This is the flat ring round the middle of a floor-globe drinks cart. People push and steer the cart by it. Sizes are from the ring's centre and its top face.

- A 500 mm sphere turns inside it. The cart passes a 780 mm doorway.
- Four legs, 41 mm across, stand under it on a 424 mm square. An M8 stud rises 13 mm from each and may pull with 300 N. No leg fixing may show on top.
- On one diameter, 4 mm screws pass down through it at radii 268 and 282, on both sides, into a hoop below.
- On one of those sides a hinge bracket, 26 mm wide and 30 long, is centred at radius 273 with its base 12 mm below the top.
- The open lid, pushed back, presses down with 475 N at radius 314 and pulls the bracket up with 460 N.
- Drinks are spilt on it.
- 1,500 a year.

The ring is wide, flat and full of recesses, so I rout it from 18 mm MDF, from both faces, and varnish it. A bore of 520 leaves 10 mm round the sphere. An outside of 700 passes the door and gives 90 mm of width.

The studs go into threaded inserts from below. Their holes are 11.5 mm across and 15 deep, which leaves 3 mm of unbroken top. Their hold in MDF needs a pull test.

The bracket's recess is 26.1 mm wide, so its walls keep the bracket square, and 12 deep, with 6 mm left beneath. It runs 3 mm past the bracket at the back, so the cutter's corner rounds stay clear, and opens into the bore.

Lid and stop twist the ring with 475 N × 41 mm = 19.5 N m. Shared both ways round, that is about 1 MPa in the full section, and about 2 MPa beside the bracket's recess, where 59 mm of width is left. The outer edge has a 12 mm round above, under a 2 mm step, and a 4 mm round below.

CAD program (CadQuery, mm):

```python
"""Horizon ring. z = 0 is its underside; the top face, from which the brief measures, is at z = 18."""

import cadquery as cq

LEG_PITCH = 424  # side of the square of legs
RING_D, RING_BORE, RING_T = 700, 520, 18
RING_STEP, RING_NOSE, RING_EASE = 2, 12, 4  # edge moulding: step, upper round, lower round
EASE = 1.5  # round on the upper edge of the bore
CHEEK_T = 2
CHEEK_W = 30
HOUSING_DEEP, HOUSING_R, HOUSING_PLAY = 12, 3, 0.1  # the bracket is let into the ring, which keeps it square
PIVOT_R = 273
HUB_L = 22
END_SCREWS = (268, 282)
END_HOLE = 5
INSERT_L = 13
INSERT_PILOT = 11.5
CORNERS = [(x * LEG_PITCH / 2, y * LEG_PITCH / 2) for x, y in ((1, -1), (1, 1), (-1, 1), (-1, -1))]
BRACKET_W = HUB_L + 2 * CHEEK_T
INSERT_DEEP = INSERT_L + 2


def housing():
    """The bracket's housing, which runs out into the ring's bore."""
    back = PIVOT_R + CHEEK_W / 2 + HOUSING_R
    return (
        cq.Workplane("XY", origin=(-back, 0, RING_T - HOUSING_DEEP))
        .box(1.5 * CHEEK_W, BRACKET_W + HOUSING_PLAY, HOUSING_DEEP, centered=(False, True, False))
        .edges("|Z")
        .fillet(HOUSING_R)
    )


outer = RING_D / 2
ring = (
    cq.Workplane("XZ")
    .moveTo(RING_BORE / 2, 0)
    .lineTo(outer - RING_EASE, 0)
    .tangentArcPoint((outer, RING_EASE), relative=False)
    .tangentArcPoint((outer - RING_NOSE, RING_T - RING_STEP), relative=False)
    .lineTo(outer - RING_NOSE, RING_T)
    .lineTo(RING_BORE / 2, RING_T)
    .close()
    .revolve(360, (0, 0, 0), (0, 1, 0))
)
ring = ring.faces(">Z").edges(cq.selectors.RadiusNthSelector(0)).fillet(EASE)

inserts = cq.Workplane("XY").pushPoints(CORNERS).circle(INSERT_PILOT / 2).extrude(INSERT_DEEP)
end_screws = (
    cq.Workplane("XY")
    .pushPoints([(side * r, 0) for side in (-1, 1) for r in END_SCREWS])
    .circle(END_HOLE / 2)
    .extrude(RING_T)
)

result = ring.cut(inserts).cut(end_screws).cut(housing())
```
